Behind the mirror of a cap lamp sits an LED on a round aluminium star. Its legs and solder joints are live and lie close to the metal-plated mirror. This part insulates them, and keeps the star pressed on the cooling plate behind it.

From the star's front face, on its axis:
- Star 20 mm across and 1.6 mm thick, with notches of 1.6 mm radius centred 9.5 mm above and below the axis.
- Emitter 8 mm across, with legs spanning 14.5 mm and up to 1.3 mm high.
- Two 1 mm leads, soldered 8.2 mm out, 30° either side of the upper notch, leave outward.
- The mirror's back is a flat ring, 17.6 to 20.5 mm across, 2.2 mm in front of the star.
- Two posts, 4.6 mm across, stand 13.5 mm left and right.

It lives beside a hot LED. 100,000 a year.

The part has to insulate, stand the heat and act as a spring, so it is silicone, compression moulded and parted at its flat front.

It is a disc 25 mm across and 2.6 mm thick in a gap of 2.2 mm. The mirror's back squeezes it by 0.4 mm, and that presses the star on its plate. A hole of 8.4 mm lets the emitter through.

Underneath, a round room 15.2 mm across and 1.9 mm high clears the legs and leaves a roof of 0.7 mm over them. Two channels 4 mm wide run from it to the edge for the leads and their joints.

Two hollows in the rim fit round the posts with 0.2 mm of play, and two pegs 1.2 mm long stand in the star's notches. So the ring centres the star and stops it turning without a further part.

The model, in FreeCAD:

```python
"""LED ring. A rubber cap over the star: it is keyed to the reflector's posts, and its pegs stand in the star's notches.

Z = 0 is the star's front face; +Z points back to the cooling plate, and -Y is up.
"""

import FreeCAD as App
import Part
from FreeCAD import Vector

STAR_T = 1.6
NOTCH_AT = 9.5
NOTCH_R = 1.6
LED_R = 4
PAD_ANGLES = (-120, -60)
RING_R, RING_T, RING_ROOM_R, RING_ROOM_H, RING_WAY = 12.5, 2.6, 7.6, 1.9, 4  # roofs the star's legs and joints, and presses it on its spreader
POST_X = 13.5
POST_R = 2.3

ring = Part.makeCylinder(RING_R, RING_T, Vector(0, 0, -RING_T))
ring = ring.cut(Part.makeCylinder(LED_R + 0.2, RING_T, Vector(0, 0, -RING_T)))
for x in (-POST_X, POST_X):
    post = Part.makeCylinder(POST_R + 0.2, RING_T, Vector(x, 0, -RING_T))
    ring = ring.cut(post)

# room for the emitter's legs, and two ways for the leads and their joints
room = Part.makeCylinder(RING_ROOM_R, RING_ROOM_H, Vector(0, 0, -RING_ROOM_H))
for angle in PAD_ANGLES:
    way = Part.makeBox(
        RING_R + 1, RING_WAY, RING_ROOM_H, Vector(0, -RING_WAY / 2, -RING_ROOM_H)
    )
    way.rotate(Vector(0, 0, 0), Vector(0, 0, 1), angle)
    room = room.fuse(way)
ring = ring.cut(room.removeSplitter())

pegs = [
    Part.makeCylinder(NOTCH_R - 0.2, STAR_T - 0.4, Vector(0, y, 0))
    for y in (-NOTCH_AT, NOTCH_AT)
]
ring = ring.multiFuse(pegs).removeSplitter()

result = ring
Part.show(result)
```
